A mapping camera must hang level in a drone's payload bay and look down through the belly. Taking the lens axis as datum, the airframe offers four posts on a 66 x 48 mm rectangle, for 2.9 mm thread-forming screws from above. The camera has a 56 mm square body, four M3 threads on a 44 mm square in its underside, and a 36 mm lens barrel that points down past the posts. Payloads weigh up to 0.5 kg, and a hard landing at 4.7 g makes that 23 N. We need 40 a year.

The part joins two hole patterns around a lens, so a flat plate does it. Laser-cut 3 mm plywood is light, and needs no tooling.

The central hole is 38 mm, 1 mm clear of the barrel all round. All eight screw holes are 3.4 mm, which lets the camera be squared up before tightening. The outline is 76 x 60 mm with 6 mm corners, leaving at least 3.3 mm of wood outside the post holes.

The narrowest section runs beside the lens hole, where 22 mm of width remains. Half of 23 N acts 11 mm inside each pair of posts: 127 N mm over 33 mm³ gives about 4 MPa, low for plywood. The camera is screwed on from below first, and the plate then goes down onto its posts as a unit.

The part in OpenSCAD (millimetres):

```openscad
// Camera plate.

$fn = 96;

ply = 3;
camera_posts = [66, 48];
camera_holes = [44, 44];

module rounded_rectangle(size, r) {
    offset(r = r)
        square([size[0] - 2 * r, size[1] - 2 * r], center = true);
}

module corners(size) {
    for (i = [1, -1], j = [-1, 1])
        translate([i * size[0] / 2, j * size[1] / 2])
            children();
}

linear_extrude(height = ply)
    difference() {
        rounded_rectangle([camera_posts[0] + 10, camera_posts[1] + 12], 6);
        circle(r = 19);
        corners(camera_posts) circle(r = 1.7);
        corners(camera_holes) circle(r = 1.7);
    }
```
